- Keeps a 220 kg battery from rolling out of the side of a driverless forklift.
- The battery, 300 wide, stands on two roller tracks 210 apart. Datum: the foot of its outer face, at the rollers' tops.
- Each track has a flat seat 50 wide that runs 52 outward from the battery, 3 below the datum, with an M8 thread 30 out.
- The battery's cable outlet begins 170 above the datum.
- Force: half the battery's weight sideways, 1.1 kN.
- One person removes it with a hexagon key at every battery change, and the battery then rolls out over the seats.
- 300 a year.

The part needs a face against the battery and a foot on the seats, which is what a steel angle is. A length of 50 × 50 × 6 in S235, sawn to 280, drilled twice and zinc plated, costs little more than the cut.

One leg lies on both seats and fits their 52. Its two 9 mm holes are 210 apart and 30 from the battery, so the screws go in from above with room for the key. The other leg stands against the battery and, as the seat is 3 low, covers its lowest 47, far below the cable outlet.

If the whole 1.1 kN acted at the top edge, the upright leg would see 1,100 × 44 / (280 × 6² / 6) = 29 MPa. Nothing is left standing above the rollers once the angle is off.

CAD program (CadQuery, mm):

```python
"""Battery lock. x points away from the battery, y up and z along both seats; y = 0 lies on the seats, 3 below the datum."""

import cadquery as cq

CLEAR = {3: 3.4, 4: 4.5, 5: 5.5, 6: 6.6, 8: 9, 10: 11, 12: 13.5, 16: 17.5, 20: 22}
BATTERY = (300, 800, 600)
BATTERY_X = 874
TRACK_X = (769, 979)
LOCK = (50, 6, 280)
LOCK_SCREW_Y = -430

leg, wall, length = LOCK
angle = (
    cq.Workplane("XY")
    .polyline([(0, 0), (leg, 0), (leg, wall), (wall, wall), (wall, leg), (0, leg)])
    .close()
    .extrude(length / 2, both=True)
)
screws = (
    cq.Workplane("XZ")
    .pushPoints([(-LOCK_SCREW_Y - BATTERY[1] / 2, x - BATTERY_X) for x in TRACK_X])
    .circle(CLEAR[8] / 2)
    .extrude(-wall)
)
angle = angle.cut(screws)

result = angle
```
